Two ball bearings share a plastic wheel, and a locking nut on the axle clamps their inner rings. This piece keeps those rings apart so that the nut can be tightened hard without loading the balls. The outer rings rest against a 4 mm rib with a 36 mm bore. The axle measures 19.98 mm, and each inner ring is 27 mm over its shoulder. The M12 nut may press with about 20 kN. The piece stands still while the wheel turns round it, behind the bearings' seals but in a damp machine. The yearly need is 1,200.

The length is the size that matters: 4 mm, equal to the rib, so inner and outer rings stay in line when the nut is tight. A short spacer would squeeze the balls sideways, and a long one would leave the wheel loose.

It is turned from S235, which faces both ends square. The outside is 25 mm, within the inner ring's 27, so it can't touch a seal, and it clears the rib's bore by 5.5 mm all round. The 20.5 mm bore slips over the axle with zinc on it.

That leaves a ring of 161 mm², and 20 kN presses it with 124 MPa, about half of yield. Tumbling takes off the burrs that would otherwise hold the rings apart.

The part in build123d (millimetres):

```python
"""Wheel spacer."""

from build123d import *

WHEEL_W = 28
WHEEL_BEARING = (20, 42, 12, 27)  # 6004-2RS: bore, outside, width, over the inner ring
WHEEL_SPACER_D, WHEEL_SPACER_BORE = 25, 20.5
WHEEL_SPACER_L = WHEEL_W - 2 * WHEEL_BEARING[2]
ON_FLOOR = (Align.CENTER, Align.CENTER, Align.MIN)
outside = WHEEL_SPACER_D
bore = WHEEL_SPACER_BORE
length = WHEEL_SPACER_L

with BuildPart() as piece:
    Cylinder(outside / 2, length, align=ON_FLOOR)
    Cylinder(bore / 2, length, align=ON_FLOOR, mode=Mode.SUBTRACT)

result = piece.part
```
